Under each arm bolt of a quadcopter frame, something must spread the head's load on a plate of phenolic laminate with a 3.2 mm hole. The bolt is an M3 button head, 5.7 mm across and 1.65 mm high, tightened to 0.6 N m, or about 1,000 N. Learners undo these bolts often to change arms, and the head shouldn't grind the laminate. The next bolt's axis is 8.3 mm away and carries the same piece, and the stack should add little height under the frame. At eight to a frame, 24,000 are used a year.

A bare head presses on only 17.5 mm² of laminate, which is 57 MPa. Two equal washers on axes 8.3 mm apart can be 8 mm across at most if they are to keep a small gap, here 0.3 mm. That size bears on 42 mm² and brings the pressure down to 24 MPa, and the head now turns on metal.

To save height the head sits in a cup 6 mm across and 0.8 mm deep, over a floor of 0.8 mm. The rim round the cup is 1.6 mm high and stiffens the outer edge, so the load reaches the full diameter. Its outer corner has a 0.3 mm chamfer, while the bearing face stays flat to the edge.

Aluminium 6061-T6 is light and turns quickly from bar: face, drill 3.2 mm, cup and part off.

CAD program (CadQuery, mm):

```python
"""Load washer."""

import cadquery as cq

M3_HOLE = 3.2
WASHER_D, WASHER_H, WASHER_FLOOR, WASHER_CUP_D, WASHER_CHAMFER = 8, 1.6, 0.8, 6, 0.3

result = (
    cq.Workplane("XY")
    .circle(WASHER_D / 2)
    .extrude(WASHER_H)
    .faces(">Z")
    .chamfer(WASHER_CHAMFER)
    .faces(">Z")
    .workplane()
    .cboreHole(M3_HOLE, WASHER_CUP_D, WASHER_H - WASHER_FLOOR)
)
```
